Close the top of a ball-shaped thumb joint on a robot hand. The part turns with the joint's yoke and covers a bearing and a bending cable. It can be seen and touched, but carries nothing. It must come off to reach the cable. Quantity: 400 a year.

Heights from the ball's centre, along the swing axis:
- The yoke's flat top is at 9.3 mm, with an M2 thread 10.6 mm behind the axis, on the side that stays hidden in the palm.
- A bearing's flange, 15 mm across, rises to 10.4 mm.
- Three thin wires come up the axis at 12.3 mm and must turn over toward the front, into a channel 6.6 mm wide.
- Their plug lies in a soft tray, which fills the channel's width and slopes up toward the axis. The tray's top edge reaches 15.8 mm, 6.6 mm in front of the axis.
- The yoke's neck, 11 mm wide, rises through the ball from 10 mm in front of the axis.
- The ball's lower part has a radius of 19 mm, a bore of 29.8 mm and its rim at 10.5 mm.

The wires decide the inside. They come up at 12.3 mm and need height to turn over, so the room above them reaches 16.9 mm, 12.4 mm wide. The sphere of 19 mm radius still leaves about 1 mm of metal over its edge. A wider step, 15.6 mm across and up to 16.2 mm, clears the bearing's flange and passes about 0.4 mm over the tray's top edge. A slot of 6.8 mm, up to 15.6 mm, lets the tray and the wires out to the front.

I mill it from 6061, the dome first, then the hollow from below, and polish it to match the ball.

A spigot of 29.7 mm drops 1.2 mm into the lower part's bore and centres the cap. It rests on the yoke's top, which leaves an even 0.4 mm seam. The notch for the neck has 0.15 mm a side.

One M2 cap screw behind the axis holds it, out of sight, with 3.3 mm of metal under its head. Two fine grooves over the dome are for looks.

The part in OpenSCAD (millimetres):

```openscad
// Ball cap.

$fn = 192;

BALL = 19;
BALL_SEAM = 10.5;
BALL_BORE = 14.9;
// two fine grooves run over the cap, so far from its middle; the ring that cuts them is so thick, but sinks in only 0.12, so a groove is 0.57 wide
CAP_SEAMS = 4.5;
SEAM_GROOVE = 0.8;
NECK = 5.5;
YOKE_TOP = 9.3;
NECK_SLOT = 3.3;
CAP_SCREW = [-10.6, 0];  // inside the palm
CAP_SEAT = 12.6;
BEARING_FLANGE = [15, 1.1];

DRUM = 2 * BALL_BORE - 0.1;
CAP_SEAM_RADIUS = sqrt(pow(BALL + SEAM_GROOVE / 2 - 0.12, 2) - pow(CAP_SEAMS, 2));
eps = 0.01;

// A rectangle with corners of radius r.
module oblong(u0, u1, v0, v1, r) {
    translate([u0 + r, v0 + r])
        offset(r = r)
            square([u1 - u0 - 2 * r, v1 - v0 - 2 * r]);
}

// The ball above its seam.
module dome() {
    rotate_extrude()
        intersection() {
            circle(BALL);
            translate([0, BALL_SEAM + 0.4])
                square(BALL);
        }
}

// Half a ring, standing over the ball.
module seam_ring() {
    rotate([90, 0, 0])
        rotate_extrude(angle = 180)
            translate([CAP_SEAM_RADIUS, 0])
                circle(d = SEAM_GROOVE, $fn = 24);
}

module cap() {
    difference() {
        union() {
            difference() {
                dome();
                for (side = [-1, 1])
                    translate([0, side * CAP_SEAMS, 0])
                        seam_ring();
            }
            // its spigot
            translate([0, 0, YOKE_TOP])
                cylinder(d = DRUM, h = BALL_SEAM + 0.4 - YOKE_TOP + eps);
        }

        linear_extrude(30)
            oblong(8.6, 30, -NECK - 0.15, NECK + 0.15, 1.6);
        cylinder(d = BEARING_FLANGE[0] + 0.6, h = 16.2);
        cylinder(d = 12.4, h = 16.9);  // the lead turns over in here
        translate([0, -NECK_SLOT - 0.1, 0])
            cube([12, 2 * (NECK_SLOT + 0.1), 15.6]);

        translate(CAP_SCREW) {
            cylinder(d = 2.2, h = 30);
            translate([0, 0, CAP_SEAT])
                cylinder(d = 4.1, h = 30 - CAP_SEAT);
        }
    }
}

cap();
```
